The battery isolator of a generator set is turned by hand, 443 mm above the deck and 118 above the battery's top. Its holder may be fixed to the deck and to the side of the battery tray, which is 63 to 107 mm up; in the plane of that side it takes the switch, with a 48 mm body that passes through, a front plate of 56 x 84 and two M5 screws 34 mm above and below the centre. Behind that plane the alternator's round frame comes within 31 mm and may rock by about 6, while a hand may push the switch with 100 N; 300 a year.

A hand pushes at the top of a tall, narrow post, with the alternator close behind. From the tray's edge to the switch is 336 mm. A flat plate 72 x 3 would give way by 100 x 336³ / (3 x 210,000 x 162) = 37 mm. With two flanges folded back to 20 mm its stiffness rises almost sixtyfold, and it moves about 0.6 mm.

The flanges can't be much deeper: at 20 they leave 11 mm to the alternator's frame, which may use 6 of them.

The width of 72 supports the switch's plate with 8 mm to spare on each side, and the body sits between the flanges. It passes a 49 mm hole. The two screws go into clinch nuts, since the space behind is hard to reach once the alternator stands there.

It is cut and folded from 3 mm S235, welded to deck and tray, and powder coated with the skid.

The model, in CadQuery:

```python
"""Switch stand, from the switch's centre in the plane of the tray's side.

The deck is at z = -443, and y points to the alternator.
"""

import cadquery as cq

SKID_H = 250
TANK_T = 3
CLINCH = {4: (5.4, 7.9, 2), 5: (6.4, 8.7, 2), 6: (8.7, 11, 4), 8: (10.5, 12.7, 5.5)}  # hole, body, height
TRAY_Z = 313
SWITCH_STAND = (72, 20)
BATTERY_SWITCH_Z = 380
BATTERY_SWITCH_D = 48
BATTERY_SWITCH_SCREWS = ((0, -34), (0, 34))


def channel(thickness, width, depth, start, end):
    """A folded U along Z with its web on y = 0, outside sizes."""
    outside = (
        cq.Workplane("XY", origin=(0, 0, start))
        .box(width, depth, end - start, centered=(True, False, False))
        .edges("|Z and <Y")
        .fillet(2 * thickness)
    )
    inside = (
        cq.Workplane("XY", origin=(0, thickness, start))
        .box(width - 2 * thickness, depth, end - start, centered=(True, False, False))
        .edges("|Z and <Y")
        .fillet(thickness)
    )
    return outside.cut(inside)


stand = (
    channel(TANK_T, *SWITCH_STAND, SKID_H - TRAY_Z - BATTERY_SWITCH_Z, 48)
    .copyWorkplane(cq.Workplane("XZ"))
    .circle((BATTERY_SWITCH_D + 1) / 2)
    .pushPoints(BATTERY_SWITCH_SCREWS)
    .circle(CLINCH[5][0] / 2)
    .cutBlind(-TANK_T)
)

result = stand
```
